- 60 a year, for the telescopic shaft that turns a hanging robot's tool. It joins the upper cardan cross to the sliding inner shaft.
- Datum: the cross's centre.
- Cross: two needle cups, 19 × 10, outer faces 26 out, each held by a DIN 472 circlip (groove 20 × 1.1). The mating fork's ears reach 32.5 from the centre. The joint bends up to 55° either way.
- Shaft: hardened, 30 mm, bored 16. It ends 36 from the centre and has a 10.12 cross hole at 48. Its angle to the cross must be fixed.
- An elastic bumper ring, 60 outside, 40.8 inside and 56 long, grips this piece and pushes against it 40 from the centre when the telescope closes.
- Torque: 162 N m, reversing; 4 kN on each cup.
- End stops of the telescope, met seldom: up to 20 kN along the shaft, as a push from the ring or a pull from the shaft; 10 kN on each cup.

Here a wide fork must stand on a narrow neck, because the bumper ring needs room around it. I turn it from stainless 420 bar, bought quenched and tempered, then mill the ears. The floor between them lies at 32; at 55° the corners of the mating ears dip to 31.7.

The neck is 42 mm, so the ring's 40.8 bore grips it. The 60 mm base above gives the ring a shoulder at 40. That leaves only 7 mm of base under ears that overhang the neck, so their roots get an 8 mm radius. The peak there is estimated at 266 MPa, against about 330 reversed; it is to be tested. At the opening stop 10 kN pulls on the walls beside each eye, about 70 mm² together: some 140 MPa, where the steel yields at 600.

The shaft slides into a 30.04 seat, wet with retaining compound. The seat's floor stands 1 mm clear, so a 10 mm cross pin, tight in the yoke, sets angle and depth. Even alone the pin would see 162/0.030 = 5.4 kN a side from the torque and, square to that, 10 kN from the opening stop: 11.4 kN together, or 145 MPa in shear. Soft steel shears at about 240.

CAD program (CadQuery, mm):

```python
"""Shaft yoke."""

import cadquery as cq

LEAD = 0.8
DOWEL = 10
REGISTER_PLAY = 0.04
PIN_TIGHT = 0.02  # a pressed dowel's hole is reamed so much under size
YOKE_D, YOKE_GAP, YOKE_W, YOKE_FILLET, YOKE_BASE = 60, 32, 25, 3, 40
YOKE_THROAT, YOKE_ROOT = 32, 33  # from the cross: floor between the eyes, floor beside them
NEEDLE_AT, NEEDLE_SEAT = 26, 18.98
CLIP_GROOVE, CLIP_SLOT = 20, 1.1  # DIN 472, behind each cup
SPLINE_D, SPLINE_BORE = 30, 16
SHAFT_HUB_D = 42
SHAFT_HUB_END = 60
SHAFT_TOP = 36
SHAFT_PIN_Z = 48
SHAFT_EAR_R = 8  # roots of the ears, which stand on a narrow hub
SHAFT_FLOAT = 1  # the shaft stands clear of its seat's floor, and is free to turn and slide until the pin is in


def forked(corners, root_r=YOKE_FILLET):
    """A yoke: the turned blank with its two eyes cut out. Origin in the cross's centre, eyes on x, foot toward -z."""
    top, far = YOKE_W / 2, YOKE_D
    blank = cq.Workplane("XZ").polyline(corners).close().revolve(360, (0, 0, 0), (0, 1, 0))
    ears = (
        cq.Workplane("YZ")
        .moveTo(far, -2 * far)
        .lineTo(far, -YOKE_ROOT)
        .lineTo(top + root_r, -YOKE_ROOT)
        .tangentArcPoint((top, -YOKE_ROOT + root_r), relative=False)
        .lineTo(top, 0)
        .threePointArc((0, top), (-top, 0))
        .lineTo(-top, -YOKE_ROOT + root_r)
        .tangentArcPoint((-top - root_r, -YOKE_ROOT), relative=False)
        .lineTo(-far, -YOKE_ROOT)
        .lineTo(-far, -2 * far)
        .close()
        .extrude(far, both=True)
    )
    gap = (
        cq.Workplane("XY", origin=(0, 0, -YOKE_THROAT))
        .box(YOKE_GAP, 2 * far, YOKE_THROAT + far, centered=(True, True, False))
        .edges("|Y and <Z")
        .fillet(YOKE_FILLET)
    )
    seat = cq.Workplane("YZ").circle(NEEDLE_SEAT / 2).extrude(far, both=True)
    yoke = blank.intersect(ears).cut(gap).cut(seat)
    for side in (1, -1):
        way = cq.Vector(side, 0, 0)
        groove = cq.Solid.makeCylinder(CLIP_GROOVE / 2, CLIP_SLOT, way * NEEDLE_AT, way)
        lead_in = cq.Solid.makeCone(
            NEEDLE_SEAT / 2, NEEDLE_SEAT / 2 + 2 * LEAD, 2 * LEAD, way * (YOKE_D / 2 - LEAD), way
        )
        yoke = yoke.cut(cq.Workplane(obj=groove)).cut(cq.Workplane(obj=lead_in))
    return yoke


EYE_TOP = YOKE_W / 2 + 0.5  # the blank's end, before the eyes are rounded


def shaft_yoke_section():
    r, hub, seat, end, floor = YOKE_D / 2, SHAFT_HUB_D / 2, (SPLINE_D + REGISTER_PLAY) / 2, -SHAFT_HUB_END, SHAFT_FLOAT - SHAFT_TOP
    return [(SPLINE_BORE / 2, EYE_TOP), (r, EYE_TOP), (r, -YOKE_BASE), (hub, -YOKE_BASE), (hub, end + LEAD), (hub - LEAD, end),
            (seat + LEAD, end), (seat, end + LEAD), (seat, floor), (SPLINE_BORE / 2, floor)]


pin_hole = (
    cq.Workplane("YZ", origin=(0, 0, -SHAFT_PIN_Z))
    .circle((DOWEL - PIN_TIGHT) / 2)
    .extrude(YOKE_D / 2, both=True)
)

result = forked(shaft_yoke_section(), SHAFT_EAR_R).cut(pin_hole)
```
